A slender bar crosses each headlight opening of an ATV guard and keeps branches off the lens. Two per guard, 3,000 a year.

- Datum: a point on the axis of the inner tube, 38 mm in diameter. That tube leans 59 mm out and 35 mm back per 100 mm of rise.
- The bar's axis runs from the datum to a point 322 mm out, 140 mm back and 76 mm up, on the axis of the outer tube. This is also 38 mm, and leans 18 mm out and 15 mm back per 100 mm of rise.
- It is welded to the faces of both tubes.
- The lens behind is 180 mm wide and 90 mm high. The bar crosses its whole width and may shade 8% of it at most.
- It stops brush. A heavy blow may bend it.
- The other side of the vehicle is a mirror image; one part for both is preferred.

Shade settles the diameter. Seen from the front, a 6 mm bar hides about 7% of the lens, and an 8 mm bar about 9%, which is too much.

At 6 mm, strength is modest. With both ends welded and 310 mm between them, S355 starts to yield at 8 x 355 x 21.2 / 310, or about 200 N at the middle. That suits brush, and the brief accepts bending under a heavy blow.

The bar is sawn from drawn stock and mitred about 46° at the inner end and 25° at the outer, so that each end lies against its tube. Both mitres lie in one plane. A round bar cut like that is its own mirror image, so the same piece fits left and right.

The length has 0.1 mm of play. The tubes diverge, so the welder slides the bar along them until both ends touch.

The part in CadQuery (millimetres):

```python
"""Upper rod. The origin is the middle of its axis, not the brief's datum; x runs along it to the outer tube, y points down, square to the bar."""

import math
import cadquery as cq

ROD_D = 6  # stops brush; a heavy blow bends it
ROD_LENGTH = 310.2  # on the axis
MITRES = (-46, -25)  # degrees, at the inner tube and at the outer tube

# Side view of the mitred ends, wider than the rod
low, high = -ROD_D, ROD_D
first, last = (math.tan(math.radians(mitre)) for mitre in MITRES)
outline = [
    (-ROD_LENGTH / 2 + first * low, low),
    (ROD_LENGTH / 2 + last * low, low),
    (ROD_LENGTH / 2 + last * high, high),
    (-ROD_LENGTH / 2 + first * high, high),
]
mitred = cq.Workplane("XY").polyline(outline).close().extrude(ROD_D, both=True)

bar = (
    cq.Workplane("YZ")
    .circle(ROD_D / 2)
    .extrude(ROD_LENGTH, both=True)
    .intersect(mitred)
)

result = bar
```
